Please design the floor of a quadcopter's chassis, 100 a year, used outdoors. Datum: aircraft centre, mm.

These repeat at quarter turns:
- Hinge axis at (260, 88); its nut and 12 mm washer hang through.
- Hinge block on top: M5 threads at (230.3, 58.3), (204.8, 32.8), (166.7, -5.3); 4 mm dowels at (217.6, 45.6), (179.4, 7.4), bringing 1.4 kN of shear together.
- Side covers on top: M4 at (140, ±9), (140, ±44), (115.3, 82.7), (82.7, 115.3).
- Leg below, 25.4 mm tube leaning 19°, its mitred end pushing up at radius 182 on the diagonal; its socket also has M4 holes at (146.4, 113.8), (113.8, 146.4).

Single features: M4 posts above and below at (±70, ±105), M3 posts at (±35, ±35), a 20 mm grommet for 1.5 mm sheet at (0, -95), and a 20 x 30 receiver taped at (182, -67).

Everything here is a hole pattern in one plane, so I use flat sheet, laser cut. The dowels decide the alloy. With 1.4 kN shared evenly by two, each presses 700 N on 4 x 1.52 mm, or 115 MPa. The arm pulls at an angle to their line, which can bring the nearer one to about 1 kN, or 165 MPa. 7075-T6 carries that easily. That thickness also suits the grommet.

The leg's mitred end reaches 182 + 13.4 = 195 mm along the diagonal, so the body is an octagon 390 mm across flats. Four brackets run out from it to the hinge axes and end in a 24 mm radius. An 18 mm hole there passes the washer and leaves 15 mm of metal round it.

Dowel holes are 4.03 mm when finished, as the program draws them, because they place the hinge blocks. A laser's holes can stray by 0.1 mm, and a loose reamer follows them. So these are cut at 3.5 mm, then drilled and reamed through the hardened bushes of a jig, bored as a set with the hinge block's jig. Screw holes have normal clearance. A triangular window beside each block takes out about 10 g. The inner corners beside the brackets have a 20 mm radius.

CAD program (build123d, mm):

```python
"""Bottom plate."""

import math
from build123d import *

CLEAR = {3: 3.4, 4: 4.5, 5: 5.5, 6: 6.6}


def polar(r, angle):
    return r * math.cos(math.radians(angle)), r * math.sin(math.radians(angle))


def turned(point, angle):
    return polar(math.hypot(*point), math.degrees(math.atan2(point[1], point[0])) + angle)


def quarters(points):
    """The points, and their three quarter turns about Z."""
    return [turned(p, 90 * k) for k in range(4) for p in points]


def corners(x, y):
    return [(x, y), (-x, y), (-x, -y), (x, -y)]


def tangent(point, r, side, centre=(0, 0)):
    """Where a line from the point touches a circle, anticlockwise (1) or clockwise (-1) from it."""
    dx, dy = point[0] - centre[0], point[1] - centre[1]
    x, y = polar(r, math.degrees(math.atan2(dy, dx) + side * math.acos(r / math.hypot(dx, dy))))
    return centre[0] + x, centre[1] + y


HINGE = (260, 88)
SHEET = 1.52
DECK_APOTHEM = 195
DECK_CORNER = (DECK_APOTHEM, -81)
DECK_NOTCH = (163, 113)
DECK_TIP_R = 24
DECK_WINDOW = [(166, 32), (236, 102), (166, 102)]
DECK_PIN_HOLE = 18
POSTS = corners(70, 105)
CABLE_HOLE_AT, CABLE_HOLE = (0, -95), 20  # payload leads through the bottom plate
BLOCK_ANGLE = 45
BLOCK_SCREWS = (-42, -78, -132)
BLOCK_DOWELS = (-60, -114)
DOWEL = 4
DOWEL_PLAY = 0.03  # in the plate: two of them take up what the holes' distance may stray
LEG_TOP_R = 182
SOCKET_INNER, SOCKET_OUTER = [(-42, -23), (-42, 23)], [(2, -23), (2, 23)]
COVER_SCREW_R = LEG_TOP_R + SOCKET_INNER[0][0]
WING_SCREWS = [turned((COVER_SCREW_R, -side * y), side * 45) for side in (1, -1) for y in (9, 44)]
COVER_NUTS = [(COVER_SCREW_R, y) for _, y in SOCKET_INNER] + WING_SCREWS
COVER_SCREWS = quarters([turned(p, 45) for p in COVER_NUTS])
PDB_SCREWS = corners(35, 35)


def holes(d, points):
    """Round holes in the current sketch."""
    with Locations(*points):
        Circle(d / 2, mode=Mode.SUBTRACT)


def on_block(x, y=0.0):
    dx, dy = turned((x, y), BLOCK_ANGLE)
    return HINGE[0] + dx, HINGE[1] + dy


def deck_outline():
    """The octagon with its four brackets and windows, and the holes for hinges, blocks, M4 posts and covers."""
    outer, inner = tangent(DECK_CORNER, DECK_TIP_R, 1, HINGE), tangent(DECK_NOTCH, DECK_TIP_R, -1, HINGE)
    tip = (HINGE[0] + DECK_TIP_R, HINGE[1])
    with BuildSketch() as deck:
        with BuildLine():
            for a in range(0, 360, 90):
                Line(turned(DECK_CORNER, a), turned(outer, a))
                ThreePointArc(turned(outer, a), turned(tip, a), turned(inner, a))
                FilletPolyline(turned(inner, a), turned(DECK_NOTCH, a), turned(DECK_CORNER, a + 90), radius=20)
        make_face()
        for a in range(0, 360, 90):
            with BuildLine():
                FilletPolyline(*[turned(p, a) for p in DECK_WINDOW], radius=7, close=True)
            make_face(mode=Mode.SUBTRACT)
        holes(DECK_PIN_HOLE, quarters([HINGE]))
        holes(CLEAR[5], quarters([on_block(x) for x in BLOCK_SCREWS]))
        holes(DOWEL + DOWEL_PLAY, quarters([on_block(x) for x in BLOCK_DOWELS]))
        holes(CLEAR[4], POSTS + COVER_SCREWS)
    return deck.sketch


with BuildPart() as plate:
    with BuildSketch():
        add(deck_outline())
        holes(CLEAR[4], quarters([turned((LEG_TOP_R + x, y), 45) for x, y in SOCKET_OUTER]))
        holes(CLEAR[3], PDB_SCREWS)
        holes(CABLE_HOLE, [CABLE_HOLE_AT])
    extrude(amount=SHEET)

result = plate.part
```
